Hold a small panel printer in the console of a bench tester from behind, with nothing showing in front. Depths count inwards from the underside of the printer's bezel, other sizes from the printer's centre.

- Printer: body 102.4 × 56.4 mm, 50 mm deep. Its back has two M3 threads, 8 mm deep, at ±40 mm across. A socket of 20 × 6 mm, centred 25 mm right and 20 mm up, must stay free for its plug.
- Panel: opening 103 × 57 mm; inner face at a depth of 2 mm.
- Foam pads, 24 × 10 × 4 mm, are available to press on that face. They hold well when squeezed by 1.3 mm.
- Room behind the panel: 89 mm to the left, 104 mm to the right.

Printer and paper weigh 0.23 kg; tearing off paper and opening the door pull outwards. We need 100 a year, and the printer must be replaceable.

Both threads are in the printer's back, while the hold has to act on the panel 48 mm in front of it. A stirrup joins the two: a web across the back, two legs along the body and two feet turned outwards. It is one strip of 1.5 mm DC01 steel, laser cut, bent four times and zinc plated.

The feet stop at a depth of 4.7 mm. That leaves 4.7 − 2 = 2.7 mm to the panel, which is a 4 mm pad squeezed by 1.3 mm. The screws pull the web tight against the printer, so the foam sets the force on the bezel, however hard the screws are turned.

The legs are 107 mm apart inside, 2.3 mm clear of the body on each side. The feet reach 68 mm from the centre, with a flat for the 10 mm pad. A width of 24 mm matches the pads and ends 5 mm short of the socket.

The model, in FreeCAD:

```python
"""Printer clamp. A stirrup on the printer's back, whose feet squeeze two pads against the inside of the panel.

Origin in the middle of the printer's back, Z towards the panel: a depth under the bezel is 50 - Z.
"""

import FreeCAD as App
import Part
from FreeCAD import Vector

CLEARANCE = {3: 3.4, 4: 4.5, 5: 5.5, 6: 6.6, 8: 9}
SHEET = 1.5
OVERLAY_T = 0.5
PRINTER_CUTOUT, PRINTER_DEEP, PRINTER_SCREW_SPAN = (103, 57), 50, 80
PRINTER_CLAMP_W, PRINTER_CLAMP_FOOT, PRINTER_CLAMP_SPAN = 24, 14, PRINTER_CUTOUT[0] + 4 + SHEET
PAD_T = 4
PAD_SQUEEZE = 1.3
PAD_Z = PAD_SQUEEZE - PAD_T - SHEET - OVERLAY_T


def pair_of(x_span, y_span, centre=(0, 0)):
    return [(centre[0] + i * x_span / 2, centre[1] + i * y_span / 2) for i in (-1, 1)]


def drill(shape, places, diameter, depth):
    for x, y in places:
        shape = shape.cut(Part.makeCylinder(diameter / 2, depth, Vector(x, y, -depth)))
    return shape


def fillet_at(shape, points, radius):
    """Round the edges whose middles lie at the points."""
    edges = [e for e in shape.Edges if any(e.CenterOfMass.distanceToPoint(p) < 0.001 for p in points)]
    return shape.makeFillet(radius, edges)


def folded(thickness, upper, lower, width):
    """Folded sheet between its upper and lower lines; the inside radius is one thickness."""
    outline = upper + lower[::-1]
    section = Part.Face(Part.makePolygon(outline + outline[:1]))
    section.translate(Vector(0, -width / 2, 0))
    sheet = section.extrude(Vector(0, width, 0))
    sheet = fillet_at(sheet, [lower[1], upper[2], upper[3], lower[4]], thickness)
    return fillet_at(sheet, [upper[1], lower[2], lower[3], upper[4]], 2 * thickness)


def printer_clamp_line(offset):
    """Middle line of the clamp, moved by offset towards its upper side."""
    half = PRINTER_CLAMP_SPAN / 2
    end = half + PRINTER_CLAMP_FOOT
    wall = half - offset
    back = -SHEET / 2 + offset
    foot = PRINTER_DEEP + PAD_Z - SHEET / 2 + offset
    corners = [(-end, foot), (-wall, foot), (-wall, back), (wall, back), (wall, foot), (end, foot)]
    return [Vector(x, 0, z) for x, z in corners]


clamp = folded(SHEET, printer_clamp_line(SHEET / 2), printer_clamp_line(-SHEET / 2), PRINTER_CLAMP_W)
clamp = drill(clamp, pair_of(PRINTER_SCREW_SPAN, 0), CLEARANCE[3], SHEET)

result = clamp
Part.show(result)
```
